We need the inner deck of a bench instrument, 100 a year. It carries two circuit boards and a 650 g transformer between two side walls 320 mm apart.

Datum: x from the middle, y from the rear face, z from mid-height.

- Walls: M4 screws come through at y 52, 140 and 228, z −47.5.
- Free space: y 35 to 245; bottom cover at z −65.5.
- Board posts: x −146, −102, −58, −32, 12, 56 at y 123; x −146, −58, −32, 56 at y 219.
- Transformer: M5 bolt at (112, 175).
- M4 earth studs: (144, 120), (−146, 70), (146, 215).
- Cable ties: (−132, 62), (−70, 62), (−50, 62), (−37, 58), (−20, 58), (−7, 62), (47, 58), (76, 90), (115, 108).

Dry indoor use. The deck must stay stiff when the unit is carried.

The deck spans 320 mm with a transformer near one end, so flat sheet would sag and drum. I laser cut it from 1.5 mm 5052-H32, which takes tight bends, and fold all four edges.

The ends turn up 16 mm against the walls. Each has three 5.4 mm holes for pressed M4 nuts, so the wall screws need no spanner inside. The long edges turn down to make a section 9 mm deep. With the deck's underside at z −56 they end at −63.5, 2 mm above the bottom cover. The deck is 204 mm long, from y 38 to 242, inside the free space.

The folds stop 4 mm short at each corner so that they do not tear into one another. Ten 4.2 mm holes take pressed board posts. Each cable tie passes through a pair of 2.5 × 5 mm slots 6.5 mm apart, so no clips are needed.

CAD program (CadQuery, mm):

```python
"""Chassis. x and y are the brief's; z = 0 is the deck's underside, 56 mm below mid-height."""

import cadquery as cq

DEPTH = 280
INSIDE = 320
M5_CLEAR = 5.5
M3_PRESS = 4.2
M4_PRESS = 5.4
CHASSIS_Z, CHASSIS_L, CHASSIS_T, FLANGE_H, FLANGE_Z = -56, 204, 1.5, 16, -47.5
STIFFENER_H, CHASSIS_RELIEF = 9, 4  # its long edges are folded down
FLANGE_SCREWS = (52, DEPTH / 2, DEPTH - 52)
ANALOG_AT = (12, 165)
DIGITAL_AT = (-102, 165)
CARD_SCREWS = [(-44, -42), (0, -42), (44, -42), (-44, 54), (44, 54)]
TOROID_AT = (112, 175)
TIE_SLOT = (2.5, 5)
TIE_SPAN = 6.5
DECK_TIES = {"COARSE_OUT": (-132, 62), "Serial": (-70, 62), "SIN_OUT": (-50, 62), "SIN_TTL": (-37, 58), "COS_TTL": (-20, 58), "COS_OUT": (-7, 62),
             "Power": (47, 58), "Secondary": (76, 90), "Primary": (115, 108)}
CHASSIS_STUDS = [(144, 120), (-146, 70), (146, 215)]
STUD_D = 4


def about(centre, places):
    return [(centre[0] + x, centre[1] + y) for x, y in places]


CARD_POSTS = about(ANALOG_AT, CARD_SCREWS) + about(DIGITAL_AT, CARD_SCREWS)


def channel(width, length, height):
    """A folded sheet along Y, its floor on z = 0 and its sides up."""
    outer = (
        cq.Workplane("XY")
        .box(width, length, height, centered=(True, True, False))
        .edges("|Y and <Z")
        .fillet(2 * CHASSIS_T)
    )
    inner = (
        cq.Workplane("XY", origin=(0, 0, CHASSIS_T))
        .box(width - 2 * CHASSIS_T, length, height, centered=(True, True, False))
        .edges("|Y and <Z")
        .fillet(CHASSIS_T)
    )
    return outer.cut(inner)


def tie_slots():
    places = [(x + dx, y) for x, y in DECK_TIES.values() for dx in (-TIE_SPAN / 2, TIE_SPAN / 2)]
    return cq.Workplane("XY").pushPoints(places).rect(*TIE_SLOT).extrude(CHASSIS_T).edges("|Z").fillet(1)


flanges = channel(INSIDE, CHASSIS_L - 2 * CHASSIS_RELIEF, FLANGE_H).translate((0, DEPTH / 2, 0))
stiffeners = (
    channel(CHASSIS_L, INSIDE - 2 * CHASSIS_RELIEF, STIFFENER_H)
    .rotate((0, 0, 0), (1, 0, 0), 180)
    .rotate((0, 0, 0), (0, 0, 1), 90)
    .translate((0, DEPTH / 2, CHASSIS_T))
)
p = flanges.union(stiffeners).cut(tie_slots())
for d, places in ((M3_PRESS, CARD_POSTS), (M5_CLEAR, [TOROID_AT]), (STUD_D, CHASSIS_STUDS)):
    p = p.cut(cq.Workplane("XY").pushPoints(places).circle(d / 2).extrude(CHASSIS_T))
p = p.cut(
    cq.Workplane("YZ")
    .pushPoints([(y, FLANGE_Z - CHASSIS_Z) for y in FLANGE_SCREWS])
    .circle(M4_PRESS / 2)
    .extrude(INSIDE, both=True)
)

result = p
```
